A camera head tilts on two short pivots. This one also turns the head: a gear wheel outside the fork drives it.

Distances run along the tilt axis from the head's middle.

- Head frame: an aluminium wall from 17.5 to 22 with an 8 mm hole. Nothing may project inwards past 17.5.
- Ball bearing 8 × 16 × 5, from 24.7 to 29.7. Only its inner ring, 10.5 mm across, may be touched.
- Gear wheel from 31 to 34.5 with a 6 mm square bore. An M3 screw and a 9 mm washer hold it and must clamp it without play.
- Torque up to 0.11 N m both ways, and 50 N along the axis.
- The wheel must not slip, since the head's angle is counted from the motor.
- Outdoor air, no seal.
- 30 a year.

No slip and no play settle the two ends. At the head, an 8.04 mm plug is pressed into the 8 mm hole up to a collar. At the wheel, a milled 5.95 mm square drives the bore positively, so torque does not depend on the screw. Freedom from play does: with 0.05 mm of slack, the wheel could rock about half a degree each way on the square alone. Only the screw's clamp stops that, so the screw is set with thread locker.

The square is cut from the 8 mm journal and leaves a shoulder at 31 for the wheel to sit on. The trunnion ends at 34.3, 0.2 mm short of the wheel's face, so the washer presses on the wheel. The M3 thread is 6 mm deep.

The collar is 10.4 mm across: wide enough to stop the plug and to take the 50 N against the bearing, yet it touches only the inner ring. Its 2.7 mm length sets the gap between frame and bearing.

It is turned from 303 stainless, which machines easily and does not rust in the open bearing. Only the square needs milling.

CAD program (FreeCAD, mm):

```python
"""Drive trunnion."""

import FreeCAD as App
import Part
from FreeCAD import Vector

CHEEK_X = 25.5
CHEEK_T = 5
TILT_GEAR_X = 31
TILT_GEAR_T = 3.5
TILT_BEARING = (8, 16, 5)  # 688
TILT_LIP = 0.8
TILT_BEARING_X = CHEEK_X + CHEEK_T - TILT_LIP - TILT_BEARING[2]
TRUNNION_COLLAR = 10.4
TRUNNION_SQUARE = 6
TRUNNION_THREAD = 6
CRADLE_X = 22
CRADLE_WALL = 4.5
SLIP = 0.05
TRUNNION_TIGHT = 0.04


def turned(*points):
    """The half section (r, z) of a round piece, ready to revolve about z."""
    corners = [Vector(r, 0, z) for r, z in points]
    return Part.Face(Part.makePolygon(corners + corners[:1]))


def trunnion_section(end):
    """From the plug in the cradle over the collar to the journal's end (r, distance from the head's middle)."""
    start, journal, plug, lead = CRADLE_X - CRADLE_WALL, TILT_BEARING[0] / 2, (TILT_BEARING[0] + TRUNNION_TIGHT) / 2, 0.3
    return turned(
        (0, start), (plug - lead, start), (plug, start + lead), (plug, CRADLE_X), (TRUNNION_COLLAR / 2, CRADLE_X), (TRUNNION_COLLAR / 2, TILT_BEARING_X),
        (journal, TILT_BEARING_X), (journal, end - lead), (journal - lead, end), (0, end))


DRIVE_TRUNNION_END = TILT_GEAR_X + TILT_GEAR_T - 0.2


def trunnion_square():
    side = TRUNNION_SQUARE - SLIP
    return Part.makeBox(side, side, TILT_GEAR_T, Vector(-side / 2, -side / 2, TILT_GEAR_X))


trunnion = trunnion_section(DRIVE_TRUNNION_END).revolve(Vector(0, 0, 0), Vector(0, 0, 1), 360)
around_square = Part.makeCylinder(TRUNNION_COLLAR, TILT_GEAR_T, Vector(0, 0, TILT_GEAR_X)).cut(trunnion_square())
trunnion = trunnion.cut(around_square)
trunnion = trunnion.cut(Part.makeCylinder(3 / 2, TRUNNION_THREAD, Vector(0, 0, DRIVE_TRUNNION_END), Vector(0, 0, -1)))  # M3

result = trunnion.removeSplitter()
Part.show(result)
```
